- Holds the two side plates of an excavator arm's column down on its turntable.
- Datum: the turntable's vertical M3 screw, on its top face; x to the rear.
- The side plates are 3 mm thick and 22 mm deep, centred at y = ±11.75. Just above the turntable each has a slot 3.15 mm high, open at the front and ending at x = 0.
- The turntable has 2.2 mm holes at (±6, ±16.7). It is 60 mm across.
- The M3 screw comes up through this piece, and its nut sits on top, between the side plates.
- The arm tips the column forward with about 0.2 N m.
- Needed: 5,000 a year. Dry indoors, apart from spills.

The side plates' slots are open at the front and solid behind, so the foot needs the opposite: two slots from its rear edge, 11 mm deep. The plates slide in from behind, and the foot's front half then fills their slots and can't lift out of them.

It is laser-cut from the same 3 mm sheet that the slots are made for, 22 mm deep like the column and 40 mm wide. That width leaves 6.7 mm outside each side plate for the bolts, with a little over 2 mm of wood on both sides of each 2.2 mm hole.

Tipping forward, the foot pivots on its front edge, 17 mm from the rear bolts: 200/17 = 12 N, or 6 N for each M2 bolt. A 3.2 mm hole in the middle passes the turntable's screw.

The model, in CadQuery:

```python
"""Column foot."""

import cadquery as cq

T = 3
TAB_PLAY = 0.15  # a slot is this much over its tab, and white glue fills it
LEAD_IN = 0.5  # at the mouths of the slots
SIDE_PLAY = 0.25  # between each side plate and the cylinder's cradle that swings between them
PIN_HOLE = 3.2
SMALL_HOLE = 2.2
CORNER = 2
COLUMN_W = 22
FOOT_W = 40
FOOT_SCREWS = (12, 33.4)  # pitch along and across
CRADLE_IN = 7  # half the width inside that cradle, whose own sides are T thick
INNER_IN = CRADLE_IN + T + SIDE_PLAY  # half the gap between the column's side plates
COLUMN_PITCH = 2 * INNER_IN + T


def halving(depth):
    """An open slot that takes a crossing plate; its mouth is at the origin."""
    half = (T + TAB_PLAY) / 2
    return (
        cq.Workplane("XY")
        .polyline([(0, -half - LEAD_IN), (-LEAD_IN, -half), (-depth, -half),
                   (-depth, half), (-LEAD_IN, half), (0, half + LEAD_IN)])
        .close()
        .extrude(T)
    )


slot = halving(COLUMN_W / 2)

foot = (
    cq.Workplane("XY")
    .rect(COLUMN_W, FOOT_W)
    .extrude(T)
    .edges("|Z")
    .fillet(CORNER)
    .cut(slot.translate((COLUMN_W / 2, -COLUMN_PITCH / 2, 0)))
    .cut(slot.translate((COLUMN_W / 2, COLUMN_PITCH / 2, 0)))
    .faces(">Z")
    .workplane(origin=(0, 0, T))
    .hole(PIN_HOLE)
    .rarray(*FOOT_SCREWS, 2, 2)
    .hole(SMALL_HOLE)
)

result = foot
```
